On the roof plate of a robot bay, a vacuum ejector of 0.75 kg, 170 x 90 x 40, must be held upright with its hoses leaving downward, and shielded from whatever falls from above. Its two M5 holes are 120 apart, level, and 210 above the plate, so that the 8 mm hoses can bend; nuts and screws are reached from both sides. The plate offers two M8 threads 400 apart, and the surrounding panels hide anything up to 400 high. Thirty a year are wanted, for a dry hall.

One folded sheet does the whole job: a foot, an upright and a roof. It is 3 mm DC01, cut by laser, bent twice and powder-coated, so nothing needs welding.

The foot is 60 deep and turns away from the ejector, which leaves its two M8 screws open to a key from above. The sheet is 490 wide, 45 beyond each screw.

The upright carries the ejector on its back face by two 5.5 holes. At the top, 390 above the plate and so still hidden, the sheet folds back by 200. This reaches well past the ejector's 40 depth and covers it from above. The fold also stiffens the upper edge, which would otherwise be a free edge of thin sheet.

The inside bend radius equals the thickness. Cut edges are brushed to 0.3, since hands reach past them to the hoses.

The part in FreeCAD (millimetres):

```python
"""Valve stand. Heights count from the floor, with the plate's top at 2350; x and y count from the bay's middle, and the ejector sits on the +Y side."""

import math
import FreeCAD as App
import Part
from FreeCAD import Vector

BEARER = 80
FRAME_TOP = 2250
ROBOT_PLATE = (920, 1120, 20)
PLATE_TOP = FRAME_TOP + BEARER + ROBOT_PLATE[2]
EDGE_BREAK = 0.3  # brushed onto the cut edges that a hand meets, where a piece is too large to be tumbled
HOOD_T = 3
HOOD_FOOT = 60
STAND_W, STAND_Y, STAND_TOP, STAND_LEDGE, STAND_SCREW_X, EJECTOR_Z = 490, -400, 2740, 200, 200, 2560
CLEAR = {3: 3.4, 4: 4.5, 5: 5.5, 6: 6.6, 8: 9, 10: 11, 12: 13.5, 16: 17.5}
UP = Vector(0, 0, 1)
REAR = Vector(0, 1, 0)


def outline(corners, x):
    """A face at x through corners (y, z) or (y, z, radius). Rounded corners are square ones, and the first and last are sharp."""
    points = [Vector(x, c[0], c[1]) for c in corners]
    edges = []
    start = points[0]
    for i in range(1, len(corners)):
        point = points[i]
        if len(corners[i]) > 2:
            radius = corners[i][2]
            back = (points[i - 1] - point).normalize() * radius
            ahead = (points[i + 1] - point).normalize() * radius
            middle = point + (back + ahead) * (1 - math.sqrt(0.5))
            edges.append(Part.LineSegment(start, point + back).toShape())
            edges.append(Part.Arc(point + back, middle, point + ahead).toShape())
            start = point + ahead
        else:
            edges.append(Part.LineSegment(start, point).toShape())
            start = point
    edges.append(Part.LineSegment(start, points[0]).toShape())
    return Part.Face(Part.Wire(edges))


def pegs(diameter, length, points, way=UP):
    return [Part.makeCylinder(diameter / 2, length, point, way) for point in points]


def beside(at, span):
    return [(at[0] + side * span / 2, at[1]) for side in (-1, 1)]


def level(points, z):
    return [Vector(x, y, z) for x, y in points]


def upright(points, y):
    return [Vector(x, y, z) for x, z in points]


def stand_feet():
    return beside((0, STAND_Y - HOOD_FOOT / 2), 2 * STAND_SCREW_X)


# The inside radius of each bend is one thickness.
section = outline([
    (STAND_Y + STAND_LEDGE, STAND_TOP),
    (STAND_Y, STAND_TOP, 2 * HOOD_T),
    (STAND_Y, PLATE_TOP + HOOD_T, HOOD_T),
    (STAND_Y - HOOD_FOOT, PLATE_TOP + HOOD_T),
    (STAND_Y - HOOD_FOOT, PLATE_TOP),
    (STAND_Y + HOOD_T, PLATE_TOP, 2 * HOOD_T),
    (STAND_Y + HOOD_T, STAND_TOP - HOOD_T, HOOD_T),
    (STAND_Y + STAND_LEDGE, STAND_TOP - HOOD_T),
], -STAND_W / 2)
stand = section.extrude(Vector(STAND_W, 0, 0))

holes = pegs(CLEAR[8], HOOD_T, level(stand_feet(), PLATE_TOP), UP)
holes += pegs(CLEAR[5], HOOD_T, upright(beside((0, EJECTOR_Z), 120), STAND_Y), REAR)
stand = stand.cut(holes)

# The cut edges round the sheet, without the short ones across its thickness
border = [
    e for e in stand.Edges
    if abs(e.Length - HOOD_T) > 1e-3
    and (abs(abs(e.CenterOfMass.x) - STAND_W / 2) < 1e-4
         or abs(e.CenterOfMass.y - (STAND_Y + STAND_LEDGE)) < 1e-4
         or abs(e.CenterOfMass.y - (STAND_Y - HOOD_FOOT)) < 1e-4)
]
stand = stand.makeChamfer(EDGE_BREAK, border)

result = stand
Part.show(result)
```
